- Carries a servo motor's rotor and drives the first planetary stage in front of it: 13.7 Nm peak, 10,000 rpm.
- Datum: rear face of the front bearing; positive to the rear.
- Planets: three of 23 teeth, module 1.25, on a 28.125 mm radius, from -62.8 to -48.8 mm.
- A bronze bush with an 8 mm bore in the planet carrier ahead, from -70.5 to -63 mm, steadies the front end.
- Front bearing 6006 (30 mm bore, 13 mm wide), which locates the shaft. It is already in the housing when the shaft goes in from the rear.
- Magnet rotor: 22 mm bore, from 25 to 175 mm.
- Rear bearing 6003 (17 mm bore), from 197 to 207 mm, free to float.
- Resolver rotor: 10 mm bore, from 213 to 229 mm.
- 100 a year.

At 10,000 rpm a separate pinion would add runout and a joint. I cut the sun gear on the shaft itself, in 16MnCr5, so the teeth can be case-hardened while the rest stays tough.

The planets' radius gives a sun of 22 teeth. Its normal tip would be 30 mm, the same as the bearing's bore. I top the teeth to 29.8 mm, and the shaft slides through the bearing from the rear.

Behind the teeth a neck of 22 mm lies below their roots, so the hob can run out. Strength is ample there: 13.7 Nm gives under 7 MPa.

A 36 mm collar and a circlip hold the front bearing's inner ring. The collar's other side is the stop for the bonded rotor. From there the seats step down to 22, 17 and 10 mm, so rotor, rear bearing and resolver go on from the rear. A 7.8 mm pin at the front runs in the bush, with play for the sun to centre itself. All seats are ground between centres.

The part in CadQuery (millimetres):

```python
"""Rotor shaft."""

from math import acos, cos, degrees, pi, radians, sin, sqrt, tan
import cadquery as cq


class P:
    """A corner of an outline: its diameter, height, chamfer and fillet."""

    def __init__(self, d, z, c=0, r=0):
        self.d, self.z, self.c, self.r = d, z, c, r


class Bearing:
    """The bore, outer diameter and width of a bearing."""

    def __init__(self, bore, d, w):
        self.bore, self.d, self.w = bore, d, w


BEARING_GRIP = 0.01
RUN_PLAY = 0.03
PLATE_T = 20
SENSOR_AT = PLATE_T
SENSOR_L = 146
B6006 = Bearing(30, 55, 13)
B6003 = Bearing(17, 35, 10)
CLIP_30 = (28.6, 1.5)
CLIP_PLAY = 0.1
MODULE, PRESSURE_ANGLE, BACKLASH, TOOTH_LEAD_IN = 1.25, 20, 0.06, 1
SUN_TEETH = 22
SUN_D = MODULE * (SUN_TEETH + 2) - 0.2  # topped, to pass through the motor's bearing
GEAR_AT, GEAR_L = SENSOR_AT + SENSOR_L, 182
NARROW = 14
WIDE = 42
SUN_PLAY = 0.4
SUN_NECK_D = 22
SUN_BUSH_BORE = 8
SUN_FLANGE_T = 1
SUN_TIP_D, SUN_TIP_L = SUN_BUSH_BORE - 0.2, 7  # the play lets the sun centre itself between its planets
FLOOR_AT = (179, 252, 297)  # the face of each carrier that its planets stand on, last stage first
MOTOR_AT = GEAR_AT + GEAR_L
MOTOR_L = 218
STACK_L = 150
STACK_Z = 38
ROTOR_BORE = 22
ROTOR_COLLAR_D = 36
SUN_NECK_END = -19
ROTOR_SHAFT_AT = MOTOR_AT + B6006.w
SHIELD_AT = MOTOR_AT + MOTOR_L
SHIELD_PILOT_L = 8
RESOLVER_BORE = 10
RESOLVER_W = 16
RESOLVER_Z = 8


def half_section(outside):
    """The section of a turned piece, from its outline, listed toward +Z."""
    corners = [P(0, outside[0].z), *outside, P(0, outside[-1].z)]
    points = [cq.Vector(p.d / 2, p.z) for p in corners]
    section = cq.Workplane("XZ").moveTo(0, outside[0].z)
    for p, before, corner, after in zip(outside, points, points[1:], points[2:]):
        back, ahead = (before - corner).normalized(), (after - corner).normalized()
        size = p.c or p.r  # all broken corners are square
        first, last = corner + back * size, corner + ahead * size
        section = section.lineTo(first.x, first.y)
        if p.c:
            section = section.lineTo(last.x, last.y)
        elif p.r:
            middle = corner + (back + ahead) * (p.r * (1 - 1 / sqrt(2)))
            section = section.threePointArc((middle.x, middle.y), (last.x, last.y))
    return section.lineTo(0, outside[-1].z).close()


def groove(d, floor_d, z, width):
    """A square groove from z on, in a shaft or bore of diameter d."""
    return [P(d, z), P(floor_d, z), P(floor_d, z + width), P(d, z + width)]


def polar(r, angle):
    return r * cos(radians(angle)), r * sin(radians(angle))


def gap_flank(teeth, r):
    """The point at radius r on the involute flank of a tooth gap that lies on +X."""
    pitch_r = MODULE * teeth / 2
    base_r = pitch_r * cos(radians(PRESSURE_ANGLE))
    involute = lambda radius: tan(acos(min(base_r / radius, 1))) - acos(min(base_r / radius, 1))
    half = (pi * MODULE / 2 + BACKLASH) / (2 * pitch_r) + involute(r) - involute(pitch_r)
    return polar(r, degrees(half))


def tooth_gaps(teeth, start, end):
    """All tooth gaps of a gear from start to end. The gear has a tooth on +X."""
    pitch_r = MODULE * teeth / 2
    root_r, past_tip_r = pitch_r - 1.25 * MODULE, pitch_r + 1.2 * MODULE
    foot_r = pitch_r * cos(radians(PRESSURE_ANGLE))
    root, foot, pitch, tip = [gap_flank(teeth, r) for r in (root_r, foot_r, pitch_r, past_tip_r)]
    gap = (
        cq.Workplane("XY")
        .moveTo(*root)
        .lineTo(*foot)
        .threePointArc(pitch, tip)
        .lineTo(tip[0], -tip[1])
        .threePointArc((pitch[0], -pitch[1]), (foot[0], -foot[1]))
        .lineTo(root[0], -root[1])
        .close()
        .extrude(end - start)
        .val()
    )
    return (
        cq.Workplane("XY", origin=(0, 0, start))
        .polarArray(0, 180 / teeth, 360, teeth)
        .eachpoint(lambda loc: gap.moved(loc), True)
    )


def sun_span(stage, origin):
    """Where the sun of a stage (0 is the last) begins and ends, measured from the station origin."""
    start = FLOOR_AT[stage] + SUN_FLANGE_T + SUN_PLAY - origin
    return start, start + (NARROW if stage else WIDE)


def sun_outline(start, end):
    """A sun with the pin that runs in the bush of the carrier ahead, and the neck in which the hob runs out."""
    return [P(SUN_TIP_D, start - SUN_TIP_L, c=1), P(SUN_TIP_D, start, r=0.5), P(SUN_D, start, c=TOOTH_LEAD_IN), P(SUN_D, end), P(SUN_NECK_D, end, r=0.5)]


ROTOR_Z, B6003_Z = MOTOR_AT + STACK_Z - ROTOR_SHAFT_AT, SHIELD_AT - SHIELD_PILOT_L - ROTOR_SHAFT_AT
RESOLVER_SEAT_Z = SHIELD_AT + RESOLVER_Z - ROTOR_SHAFT_AT
ROTOR_SHAFT_OUTSIDE = [
    *sun_outline(*sun_span(2, ROTOR_SHAFT_AT)), P(SUN_NECK_D, SUN_NECK_END, r=1.5), P(B6006.bore + BEARING_GRIP, SUN_NECK_END, c=0.6),
    *groove(B6006.bore + BEARING_GRIP, CLIP_30[0], -B6006.w - CLIP_30[1] - CLIP_PLAY, CLIP_30[1] + CLIP_PLAY),
    P(B6006.bore + BEARING_GRIP, 0), P(ROTOR_COLLAR_D, 0, c=0.3), P(ROTOR_COLLAR_D, ROTOR_Z, c=0.3), P(ROTOR_BORE - RUN_PLAY, ROTOR_Z),
    P(ROTOR_BORE - RUN_PLAY, ROTOR_Z + STACK_L), P(ROTOR_BORE - 1, ROTOR_Z + STACK_L + 2), P(ROTOR_BORE - 1, B6003_Z, c=0.3),
    P(B6003.bore + BEARING_GRIP, B6003_Z), P(B6003.bore + BEARING_GRIP, B6003_Z + B6003.w + 1, c=0.6), P(14, B6003_Z + B6003.w + 1),
    P(14, RESOLVER_SEAT_Z), P(RESOLVER_BORE - RUN_PLAY, RESOLVER_SEAT_Z), P(RESOLVER_BORE - RUN_PLAY, RESOLVER_SEAT_Z + RESOLVER_W - 1, c=0.6)]


def make_rotor_shaft():
    start, end = sun_span(2, ROTOR_SHAFT_AT)
    shaft = half_section(ROTOR_SHAFT_OUTSIDE).revolve(360, (0, 0, 0), (0, 1, 0))
    return shaft.cut(tooth_gaps(SUN_TEETH, start, end))


result = make_rotor_shaft()
```
